One part holds a plate reader's stage and optics in line through 25 K changes. Dimensions in mm from the housing's centre; room x ±265, y −184 to 188.

- Posts, M4 from below: (−240,−100) (−240,120) (−160,45) (118,−140) (142,75) (245,105)
- M3 from above: rails x −188, 100, y −56, −31, 44; hood x −225, −60, 105, y −178, 78.5; pillars x ±60, y 92, 180; motor (−176,−76) (−124,−76); lamp (166,31.5) (244,84.5); detectors (−25,140.5) (15,175.5) (−25,94.5) (15,129.5); sensor (−126,58); earth (145,40)
- M3 from below: head (−35,−69) (12.5,−82); monochromators (221,174) (221,103) (104,140) (−221,101) (−221,172) (−104,135); heater x −103, 77, y −155, −1
- Dowels 3: hood (−205,78.5) (85,78.5); head (−35,−82) (12.5,−69)
- Stop pins 4: rail lines, y −68, 56
- Lock M5 (−136,−17); diode M9 (45,165)
- Through: motor x −168 to −132, y −108 to −72; collimator 10.5 (1,−78); grommets 32 (50,125), 25 (−220,−135) (−19,−138)

Everything that must stay aligned fastens to this one piece, so I make it a single flat plate with no joints. In aluminium, the 288 mm between the rails grows 288 x 23e-6 x 25 = 0.17 mm. That alone would bind the rail blocks, but the cross slide that joins them is of the same aluminium and grows with the deck, as long as both are equally warm. Each kelvin between them puts 288 x 23e-6 = 0.007 mm on the blocks, and the slide runs in the heated hood, above the floor heater. I still have to measure both with the heaters on and check that the stage runs freely.

I choose 6 mm 6061-T6. An M3 thread then has up to two diameters of engagement without nuts or inserts, and the M9 diode mount also finds enough thread.

The outline and large openings are laser cut. The front right corner is left out, because nothing mounts there. The motor's window is 44 x 40 mm, which leaves 4 mm at its sides and 2 mm at its ends.

Laser edges are not good enough for location, so the screw, dowel and pin holes are finished in a jig. Stop pins and hood dowels press into reamed holes, 0.02 mm under size. The read head brings its own dowels, which enter 3.1 mm holes. Parts held from below get 3.4 mm clearance holes.

The model, in FreeCAD:

```python
"""Deck."""

import FreeCAD as App
import Part
from FreeCAD import Vector

CLEAR = 3.4
TIGHT = 0.02


def grid(x, y, dx, dy): return sorted({(x + i * dx / 2, y + j * dy / 2) for i in (-1, 1) for j in (-1, 1)})


def row(middle, pitch, count): return [middle + pitch * (i - (count - 1) / 2) for i in range(count)]


def pos(x, y, z=0): return App.Placement(Vector(x, y, z), App.Rotation())


def moved(place, points): return [tuple(place.multVec(Vector(*p)))[:len(p)] for p in points]


PORT_Y = -75.5
WELL_PITCH = 9
DECK_Z = 58
DECK_T = 6
BLOCK_H = 13
BLOCK_L = 45.4
DECK_TOP = DECK_Z + DECK_T
SLIDE_Z = DECK_TOP + BLOCK_H
CARRIER_Z = SLIDE_Z + DECK_T + BLOCK_H
DECK_OUTLINE = [(-262, -181.5), (132, -181.5), (132, 25), (262, 25), (262, 186), (-262, 186)]
DECK_POSTS = [(-240, -100), (-240, 120), (-160, 45), (118, -140), (142, 75), (245, 105)]
FOCUS = (-13, -78, 111)
Y_RAIL_X, Y_RAIL_L, Y_BLOCK_Y, Y_RAIL_SCREWS = (-188, 100), 118, 72, (-50, -25, 50)
Y_RAIL_Y = FOCUS[1] + Y_BLOCK_Y
PARK_X, STOP_PIN, RAIL_END = FOCUS[0] + WELL_PITCH / 2, (4, 16), 1  # the stop pins stand clear of the rails' ends
Y_TRAVEL = Y_RAIL_L + 2 * RAIL_END - BLOCK_L
Y_STOPS_APART = Y_TRAVEL + BLOCK_L + STOP_PIN[0]
Y_MOTOR_AT = (-150, -80)
MOTOR = (35, 28)
BRACKET_T = 8
MOTOR_ROOM = 22
EAR_Y = 26
MOTOR_WINDOW = (Y_MOTOR_AT[0] - MOTOR_ROOM, Y_MOTOR_AT[0] + MOTOR_ROOM, Y_MOTOR_AT[1] - MOTOR[1] - 2, Y_MOTOR_AT[1] + BRACKET_T + 2)
Y_SENSOR_AT = (-126, 58)
CARRIER = pos(PARK_X, PORT_Y, CARRIER_Z)
LOCK = (5, 45)
LOCK_AT = (-127.5, 58.5)
LOCK_SPOT = moved(CARRIER, [LOCK_AT])[0]
HEAD = (-26, 30, -14, 10, 22, 47)
ABSORBANCE_X = 14
PORT_THREAD = 9
HEAD_SCREWS, HEAD_DOWELS, DOWEL, DOWEL_HOLE = [(-22, -9), (25.5, 4)], [(-22, 4), (25.5, -9)], (3, 10), 3.1
BOTTOM_HEAD = App.Placement(Vector(*FOCUS), App.Rotation(Vector(1, 0, 0), 180))
ABSORBANCE_PORT = (ABSORBANCE_X, 0, HEAD[5])
HOOD = (-251, 131, -169.5, 70)
HOOD_SCREWS = [(x, y) for x in row(-60, 165, 3) for y in (HOOD[2] - 8.5, HOOD[3] + 8.5)]
HOOD_DOWELS = grid(-60, HOOD[3] + 8.5, 290, 0)
HEATER_HOLES = grid(0, 0, 180, 154)
FLOOR_SPACER_H = 7
FLOOR_HEATER = pos(*FOCUS[:2], DECK_TOP + FLOOR_SPACER_H)
BOX_SCREWS = [(-35, -34), (-35, 37), (82, 0)]
MONOS = [App.Placement(Vector(186, 140, DECK_TOP), App.Rotation(Vector(0, 0, 1), 180)), pos(-186, 135, DECK_TOP)]  # excitation, emission
LAMP_AT = (205, 58)
LAMP = (98, 44, 42)
DETECTORS_AT = [(-5, 158), (-5, 112)]
DETECTOR = (60, 26, 22)
FLANGE = 9
LAMP_HOLES, DETECTOR_HOLES = (grid(0, 0, unit[0] - 20, unit[1] + FLANGE)[::3] for unit in (LAMP, DETECTOR))
MONITOR_AT = (45, 165)
CONTROLLER_AT = (0, 136)
CONTROLLER_HOLES = grid(0, 0, 120, 88)
STANDOFFS = moved(pos(*CONTROLLER_AT), CONTROLLER_HOLES)
DECK_CABLES = [(50, 125), (-220, -135), (-19, -138)]
DECK_GROMMET = 32
BOND_AT = (145, 40)
SEAL_D = 25
UNDER_DECK = moved(BOTTOM_HEAD, HEAD_SCREWS) + [p for m in MONOS for p in moved(m, BOX_SCREWS)]
UNIT_SCREWS = moved(pos(*LAMP_AT), LAMP_HOLES) + [p for at in DETECTORS_AT for p in moved(pos(*at), DETECTOR_HOLES)]
Y_STOPS = [p for x in Y_RAIL_X for p in grid(x, Y_RAIL_Y, 0, Y_STOPS_APART)]
DECK_HOLES = [  # at, d, kind: drill, ream, tap (all through)
    (UNDER_DECK + moved(FLOOR_HEATER, HEATER_HOLES), CLEAR, "drill"), (moved(BOTTOM_HEAD, HEAD_DOWELS), DOWEL_HOLE, "drill"),
    ([(x, Y_RAIL_Y + y) for x in Y_RAIL_X for y in Y_RAIL_SCREWS] + HOOD_SCREWS + UNIT_SCREWS + STANDOFFS + [Y_SENSOR_AT, BOND_AT]
     + grid(Y_MOTOR_AT[0], Y_MOTOR_AT[1] + BRACKET_T / 2, 2 * EAR_Y, 0), 3, "tap"),
    (DECK_POSTS, 4, "tap"), ([LOCK_SPOT], LOCK[0], "tap"), ([MONITOR_AT], PORT_THREAD, "tap"),
    (Y_STOPS, STOP_PIN[0] - TIGHT, "ream"), (HOOD_DOWELS, DOWEL[0] - TIGHT, "ream")]


def prism(outline, z0, z1, r):
    """An outline drawn at z0 and extruded to z1, its upright edges rounded."""
    points = [Vector(x, y, z0) for x, y in outline]
    solid = Part.Face(Part.makePolygon(points + points[:1])).extrude(Vector(0, 0, z1 - z0))
    return solid.makeFillet(r, [e for e in solid.Edges if e.BoundBox.ZLength > (z1 - z0) / 2])


def block(x0, x1, y0, y1, z0, z1, r):
    return prism([(x0, y0), (x1, y0), (x1, y1), (x0, y1)], z0, z1, r)


def pillars(d, z0, z1, at):
    return [Part.makeCylinder(d / 2, z1 - z0, Vector(x, y, z0)) for x, y in at]


deck = prism(DECK_OUTLINE, 0, DECK_T, r=6)
cuts = [block(*MOTOR_WINDOW, 0, DECK_T, r=3)]
cuts += pillars(DECK_GROMMET, 0, DECK_T, DECK_CABLES[:1])
cuts += pillars(SEAL_D, 0, DECK_T, DECK_CABLES[1:])
cuts += pillars(12, 0, DECK_T, moved(BOTTOM_HEAD, [ABSORBANCE_PORT[:2]]))
for at, d, kind in DECK_HOLES:
    cuts += pillars(d, 0, DECK_T, at)

result = deck.cut(cuts)
Part.show(result)
```
